Behind a toy robot's left hip axis, this half of the hip block joins thigh to pelvis, swings 15° each way about a stance with the thigh leaning 17° forward, and lets two 0.9 mm wires in along the axis and down into the thigh. Measured along that axis from the robot's middle, the pelvis has 14.25 mm bearings at 2.4 to 3.6 and 18.2 to 21.8 mm, a 19.4 mm chamber at 14 to 18.2 mm with open room round it up to 16 mm, and stop windows at 12.4 to 13.6 mm, open 45° each side of straight up and down; a sprung pawl, 6.4 x 4.4 mm, acts at 7.7 mm, its spring seated 6.3 mm from the axis. The thigh, centred at 32.5 mm, has a roof 12.4 to 14 mm below the axis with an opening 13.4 mm fore and aft by 11.5 mm wide, and a cap with a 15 mm spigot closes the outer side; each hip must bear 0.41 N m at its stops, and 60,000 are needed yearly.

The torque and the wires share one axis, which calls for a hollow trunnion: 14 mm outside, 7.5 mm inside. As half a tube it would twist easily, so it is cemented to the front half. Closed, it sees 16 × 410 × 14 / π(14⁴ − 7.5⁴) = 0.8 MPa. ABS cements well, and the half moulds without slides.

An 18.8 mm flange in the pelvis chamber keeps the leg from pulling out. Two keys of 13 mm radius, each 60° wide and shared with the front half, leave 15° each way in the 90° windows. They are set back by the 17° lean, so they stand upright in the middle stance.

The pawl drops into a walled pocket, 6.6 x 4.8 mm below its lead-in and 7.9 mm deep, which guides it close to its nose. Outboard, the block is 20.8 mm wide with a 16.8 mm radius, and has a recess for the cap. Below it a tenon, hollow for the wires, passes the thigh's roof and hooks under it with a flange. One screw clamps the halves while the cement sets.

The part in build123d (millimetres):

```python
"""Left hip back.

Built with u outward along the hip axis from the thigh's middle, 32.5 mm from the robot's, v up the thigh and h to the rear.
The finished half is mirrored: x is u, y is v, and its back faces -z.
"""

import math
from bisect import bisect
from functools import cache
from itertools import accumulate
from build123d import *

LEG_X = 32.5
THIGH_LEAN = 17
WALL = 1.6
FIN = 0.95
DRAFT = 0.7
TAPER = math.tan(math.radians(DRAFT))
DEEP = 34  # beyond any crest
PILOT_D, CLEAR_D, SINK_D, BOSS_D, TUBE_D = 1.8, 2.6, 5, 4.8, 7.2
SPIGOT_D, SPIGOT_H, SEAT_H = 4.2, 1, 2.6  # a boss nests in its tube; the head bears SEAT_H from the joint
CORE_REACH = 20.6  # of the pin that cores a boss
PAWL_W = 6.4
PAWL_T = 4.4
PAWL_PLAY = 0.2
PAWL_GUIDE = 7.9
TOWER_WALL = 1.2
THIGH_TOP = -12.4
HIP_NECK = ((-12.35, -9.8, 9.8, 13, 0.62, 0.62, 0), (-9, -8.8, 8.8, 11.8, 0.62, 0.62, 0), (-3, -8, 8, 11, 0.62, 0.62, 0))
HIP_NECK_BACK = tuple((*r[:3], r[3] - 3, *r[4:]) for r in HIP_NECK)
TRUNNION_D, TRUNNION_BORE, TRUNNION_END_X = 14, 7.5, 2.2  # its halves are cemented into a closed tube, which bears the torque of the stops.
TRUNNION_FLANGE_D, TRUNNION_FLANGE_X = 18.8, (14.6, 18)
HIP_PAWL_X, HIP_PAWL_FLOOR = 7.7, 6.3
HIP_KEY_R, HIP_KEY_HALF, HIP_KEY_X = 13, 30, (12.1, 15)  # the two stop keys on the trunnion: radius, half their angle, from and to.
HIP_W, HIP_TOP, HIP_FRONT_R, HIP_BACK_R, HIP_SIDE_R = 10.4, 17, 19.5, 16.8, 12.1
HIP_SCREW, CAP_SPIGOT_D = (2.6, 6.2), 15
TENON_W, TENON_D, TENON_FLANGE = 5.6, 6.6, (-16, -14.15)
ALONG_U = Rot(0, 90, 0)
COLUMNS = 9


def polar(r, degrees, centre=(0, 0)):
    return centre[0] + r * math.cos(math.radians(degrees)), centre[1] + r * math.sin(math.radians(degrees))


def apart(a, b):
    return math.hypot(b[0] - a[0], max(abs(q - p) for p, q in zip(a[1:4], b[1:4])))


def traced(rows):
    """Close rows on curves that pass through the given ones and never overshoot them."""
    steps = [apart(a, b) for a, b in zip(rows, rows[1:])]
    rates = [[(q - p) / h for p, q in zip(a, b)] for a, b, h in zip(rows, rows[1:], steps)]
    slopes = [rates[0], *([2 * p * q / (p + q) if p * q > 0 else 0 for p, q in zip(a, b)] for a, b in zip(rates, rates[1:])), rates[-1]]
    out = []
    for k, h in enumerate(steps):
        count = math.ceil(h / 0.25)
        for t in (i / count for i in range(count)):
            out.append([(1 + 2 * t) * (1 - t) ** 2 * a + t * (1 - t) ** 2 * h * p + t * t * (3 - 2 * t) * b + t * t * (t - 1) * h * q
                        for a, b, p, q in zip(rows[k], rows[k + 1], slopes[k], slopes[k + 1])])
    return [*out, list(rows[-1])]


def between(rows, keys, key):
    k = min(max(bisect(keys, key), 1), len(keys) - 1)
    t = (key - keys[k - 1]) / (keys[k] - keys[k - 1])
    return [p + t * (q - p) for p, q in zip(rows[k - 1], rows[k])]


def sunk(rows, wall):
    """The rows of the face that lies one wall further in."""
    keys, out = [r[0] for r in rows], []
    for key in keys:
        v = keys[0] + wall + (key - keys[0]) * (1 - 2 * wall / (keys[-1] - keys[0]))
        near = [(between(rows, keys, v + wall * math.sin(a)), wall * math.cos(a)) for a in (k * math.pi / 24 for k in range(-12, 13))]
        row = between(rows, keys, v)
        for c in (0, COLUMNS):
            row[c + 1] = max(r[c + 1] + d for r, d in near)
            row[c + 2], row[c + 3] = (min(r[c + i] - d for r, d in near) for i in (2, 3))
        out.append(row)
    return out


def arch(row, low=0.0, tilt=0.0, lean=1.0, way=1):
    """One half of a section, from u to u over the crest. Its flanks lean in for draft, and an end section tilts for the same reason."""
    v, u0, u1, high, k0, k1, crest, flat, crease = row
    spot = lambda u, h: (u, v + tilt * h, way * h)
    edges = []
    for u, top, k in ((u0, crest - flat, k0), (u1, crest + flat, k1)):
        rise, run = k * (high - low), top - u
        slant = math.copysign(min(lean * 0.02 * rise, 0.3 * abs(run)), run)
        edges.append(Edge.make_bezier(spot(u, low), spot(u + slant, low + rise), spot(top - k * run, high - crease * k * abs(run)), spot(top, high)))
    return edges + ([Edge.make_line(spot(crest - flat, high), spot(crest + flat, high))] if flat else [])


@cache
def skin(rows, wall=0.0, half="front", back=None, step=3.5):
    """A smooth body through the rows: its "front" or "back" half, reaching a little past the parting, or the "whole". With a wall, the room inside."""
    rows = traced([(*a, 0, 0)[:COLUMNS] + (*b, 0, 0)[:COLUMNS] for a, b in zip(rows, back or rows)])
    rows = sunk(rows, wall) if wall else rows
    run = [0, *accumulate(apart(a, b) for a, b in zip(rows, rows[1:]))]
    count = max(round(run[-1] / step), 5)
    rows = [between(rows, run, run[-1] * k / count) for k in range(count + 1)]
    wires = []
    for k, row in enumerate(rows):
        a, b = rows[max(k - 1, 0)], rows[min(k + 1, count)]
        lean, tilt, low = min(apart(a, b) / (b[0] - a[0]), 3), TAPER * (1 - 2 * k / count) ** 3, -0.3 - wall / 4
        if half == "whole":
            wires.append(Wire(arch(row[:COLUMNS], 0, 0, lean) + arch([row[0], *row[COLUMNS + 1:]], 0, 0, lean, -1)))
        else:
            edges = arch(row[:COLUMNS] if half == "front" else [row[0], *row[COLUMNS + 1:]], low, tilt, lean)
            wires.append(Wire([*edges, Edge.make_line(edges[1] @ 0, edges[0] @ 0)]))
    return Solid.make_loft(wires)


def post(at, d, h0=-1.0, h1=DEEP, grow=1):
    """A boss or core pin, d across at h0, with draft toward h1."""
    wide = d / 2 + grow * TAPER * abs(h1 - h0)
    return Solid.make_cone(d / 2, wide, abs(h1 - h0), Plane((*at, h0), x_dir=(0.6, 0.8, 0), z_dir=(0, 0, h1 - h0)))


def rod(at, d, h0, h1):
    return Solid.make_cylinder(d / 2, h1 - h0, Plane((*at, h0), x_dir=(0.6, 0.8, 0)))


def prism(points, h0=-1.0, h1=DEEP, grow=1.0):
    """A polygon, counter-clockwise, at its size at h0, with draft toward h1."""
    wire = lambda corners, h: Wire.make_polygon([(*p, h) for p in corners])
    return Solid.make_loft([wire(points, h0), wire(widened(points, grow * TAPER * abs(h1 - h0)), h1)], ruled=True)


def widened(points, by):
    out = []
    for a, b, c in zip([points[-1], *points], points, [*points[1:], points[0]]):
        n, m = (Vector(q[1] - p[1], p[0] - q[0]).normalized() for p, q in ((a, b), (b, c)))
        out.append(tuple(Vector(b) + (n + m) * (by / (1 + n.dot(m))))[:2])
    return out


def rib(u0, u1, v0, v1, h0=-1.0, h1=DEEP, grow=1.0):
    (u0, u1), (v0, v1) = sorted((u0, u1)), sorted((v0, v1))
    return prism([(u0, v0), (u1, v0), (u1, v1), (u0, v1)], h0, h1, grow)


def rounded(u0, u1, v0, v1, h, low, high=None):
    """A rectangle at height h, with the radius low at its lower corners and high at its upper ones."""
    edges, high = [], high or low
    for u, v, r, a in ((u1 - low, v0 + low, low, -90), (u1 - high, v1 - high, high, 0), (u0 + high, v1 - high, high, 90), (u0 + low, v0 + low, low, 180)):
        edges.append(Edge.make_three_point_arc(*((*polar(r, a + t, (u, v)), h) for t in (0, 45, 90))))
    lines = [Edge.make_line(a @ 1, b @ 0) for a, b in zip(edges, [*edges[1:], edges[0]]) if (a @ 1 - b @ 0).length > 1e-6]
    return Wire(edges + lines)


def tiers(*wires):
    return Solid.make_loft(wires, ruled=True)


def turned(*profile, at=(0, 0)):
    """A body of revolution about z through the points (r, z)."""
    return Pos(*at) * Rot(0, 0, 200) * Solid.revolve(Face(Wire.make_polygon([(r, 0, z) for r, z in profile])), 360, Axis.Z)


def hollowed(outer, room, inner, proud=()):
    """A half shell: the outer body less its room, where the inner features stay standing, cut off at the parting. Proud features reach past it."""
    with BuildPart(mode=Mode.PRIVATE) as shell:
        add(outer)
        add(room.cut(*inner, *proud), mode=Mode.SUBTRACT)
        Box(400, 400, DEEP, align=(Align.CENTER, Align.CENTER, Align.MAX), mode=Mode.SUBTRACT)
        for feature in proud:
            if feature.bounding_box().min.Z < 0:
                add(feature.split(Plane.XY.offset(0.2), Keep.BOTTOM))
    return shell.part


def screw_posts(spots, screwed, ties=()):
    """Tubes in the half that the screws enter, bosses in the other. ties: toward which wall the first ones are joined."""
    d = TUBE_D if screwed else BOSS_D
    return [*(post(at, d) for at in spots), *(tie(at, toward, d - 1.2 if screwed else FIN) for at, toward in zip(spots, ties))]


def ceiling(room, at):
    """Where a core pin ends: at the wall's level."""
    return max(point.Z for point, _ in room.find_intersection_points(Axis((*at, 0), (0, 0, 1)))) - 0.2


def pilot(at, mouth, end):
    """The drafted hole for a thread-forming screw."""
    return post(at, PILOT_D + 0.1, mouth - 0.1, min(end, mouth + CORE_REACH), -0.75)


def slab(u0, u1, reach=16):
    """A plate across u that thins away from the parting."""
    tier = lambda h: Wire.make_polygon([(u, v, h) for u, v in ((u0 + TAPER * abs(h), -reach), (u1 - TAPER * abs(h), -reach), (u1 - TAPER * abs(h), reach), (u0 + TAPER * abs(h), reach))])
    return tiers(tier(-reach), tier(0), tier(reach))


def disc(d, u0, u1):
    """A round plate along u, with draft on its faces."""
    return ALONG_U * rod((0, 0), d, u0 - 1, u1 + 1) & slab(u0, u1)


def tie(at, toward, wide=FIN, h0=-1.0):
    """A rib that stiffens a post, or joins it to the wall beside it."""
    return Pos(*at) * Rot(0, 0, toward) * rib(0, 8, -wide / 2, wide / 2, h0, grow=0.75)


def sink(at, seat=SEAT_H):
    return post(at, SINK_D, seat, DEEP + 6)


def screw_joints(spots, screwed, room=None):
    """Finishes the posts of the piece being built: recess, clearance hole and sink, or spigot and a pilot hole down to the wall."""
    if screwed:
        add([hole for at in spots for hole in (rod(at, SPIGOT_D + 0.2, -1, SPIGOT_H), rod(at, CLEAR_D, 0, SEAT_H + 1), sink(at))], mode=Mode.SUBTRACT)
    else:
        add([turned((0, -SPIGOT_H), (SPIGOT_D / 2 - 0.3, -SPIGOT_H), (SPIGOT_D / 2, 0.3 - SPIGOT_H), (SPIGOT_D / 2, 0.2), (0, 0.2), at=at) for at in spots])
        add([pilot(at, -SPIGOT_H, ceiling(room, at)) for at in spots], mode=Mode.SUBTRACT)


def mate(shape):
    return shape.mirror(Plane.XY)


TOWER = ((PAWL_W + PAWL_PLAY) / 2 + TOWER_WALL, PAWL_T / 2 + PAWL_PLAY + TOWER_WALL)  # half the sizes of a pawl's guide


def pawl_pocket():
    """With a lead-in; the pawl tapers with its draft."""
    x, y = (size - TOWER_WALL for size in TOWER)
    tier = lambda z, more: Wire.make_polygon([(a * (x + more), b * (y + more), z) for a, b in ((-1, -1), (1, -1), (1, 1), (-1, 1))])
    return tiers(tier(0, -0.8 * TAPER * PAWL_GUIDE), tier(PAWL_GUIDE - 0.3, 0), tier(PAWL_GUIDE + 0.1, 0.4))


def sector(r, a0, a1, u0, u1):
    """A slice of a round plate along u, between two angles that count from +v toward +h."""
    return ALONG_U * Pos(0, 0, u0) * Rot(0, 0, 90 + a0) * Solid.make_cylinder(r, u1 - u0, angle=a1 - a0)


def hip_pawl(x, tilt=0):
    """Where the pawl of a hip stands, in a back half."""
    return Pos(x, 0) * Rot(tilt, 0, 0) * Pos(0, 0, HIP_PAWL_FLOOR) * Rot(0, 0, 90)


def hip_body(wall=0.0, half="front"):
    wide, radius = HIP_W - wall, (HIP_FRONT_R if half == "front" else HIP_BACK_R) - wall
    tier = lambda h, less: rounded(less - wide, wide - less, -0.5 - wide + less, HIP_TOP - wall - less, h, wide - less, 2.2 - wall)
    block = tiers(tier(-0.4 - wall / 4, 0), tier(radius + 1, TAPER * radius)) & ALONG_U * rod((0, 0), 2 * radius, -20, 20)
    if not wall:
        block = block.chamfer(0.7, None, [e for e in max(block.faces().filter_by(GeomType.CYLINDER), key=lambda f: f.area).edges() if e.bounding_box().max.Z > 1])
    if half == "front":  # its top lies level
        block = block.cut(Pos(0, HIP_TOP - 0.1 - wall * 1.05) * Rot(THIGH_LEAN, 0, 0) * rib(-20, 20, 0, 20, -5, 30, 0))
    neck = skin(HIP_NECK, 0, half, HIP_NECK_BACK) if not wall else rib(wall - TENON_W, TENON_W - wall, TENON_FLANGE[0] - 1, -6, -1, TENON_D - wall, -1)
    return block.fuse(neck)


def hip_half(half):
    screwed, room, (k0, k1) = half == "back", hip_body(WALL, half), (x - LEG_X for x in HIP_KEY_X)
    lean, pawl = -THIGH_LEAN if screwed else THIGH_LEAN, hip_pawl(HIP_PAWL_X - LEG_X)
    with BuildPart() as hip:
        cheeks = [disc(2 * HIP_SIDE_R, u, u + 1.9) for u in (0.1 - HIP_W, HIP_W - 2)]
        tenon = [rib(-TENON_W, TENON_W, TENON_FLANGE[0] + 0.2, -10, -0.5, TENON_D, -1), rib(-TENON_W - 1.2, TENON_W + 1.2, *TENON_FLANGE, -0.5, TENON_D + 0.9, -1)]
        add(hollowed(hip_body(0, half).fuse(*cheeks, *tenon), room, screw_posts([HIP_SCREW], screwed)))
        add([disc(TRUNNION_D, TRUNNION_END_X - LEG_X, 1 - HIP_W), disc(TRUNNION_FLANGE_D, *(x - LEG_X for x in TRUNNION_FLANGE_X))])
        plate = slab(k0, k1) & rib(k0 - 1, k1 + 1, THIGH_TOP + 0.2, 20, -1, 20, -1)  # the thigh passes under it
        add([sector(HIP_KEY_R, a + lean - HIP_KEY_HALF, a + lean + HIP_KEY_HALF, k0 - 1, k1 + 1) & plate for a in (0, 180)])  # stop keys
        if screwed:
            add(pawl * rib(-TOWER[0], TOWER[0], -TOWER[1], TOWER[1], PAWL_GUIDE, 1 - HIP_PAWL_FLOOR, 0.75))
            add(pawl * pawl_pocket(), mode=Mode.SUBTRACT)
        else:
            shield = tiers(rounded(-6.4, 6.4, -7.4, 6.2, 17.4, 6.4, 1.4), rounded(-6, 6, -7, 5.8, 22, 6, 1))
            for raised, high in ((shield, 0.5), (post((0, -0.9), 7.2, 18.5, 22, -8), 1)):  # the shield and its button
                add(raised & ALONG_U * rod((0, 0), 2 * (HIP_FRONT_R + high), -20, 20))
        split(bisect_by=Plane.XY)
        add([ALONG_U * rod((0, 0), TRUNNION_BORE, -LEG_X, -5), ALONG_U * rod((0, 0), CAP_SPIGOT_D + 0.1, HIP_W - 3, HIP_W + 1) & slab(HIP_W - 2.4, 20)], mode=Mode.SUBTRACT)  # for the leads, and the cap
        screw_joints([HIP_SCREW], screwed, room)
    return hip.part


@cache
def make_left_hip_back():
    return mate(hip_half("back"))


result = make_left_hip_back()
```
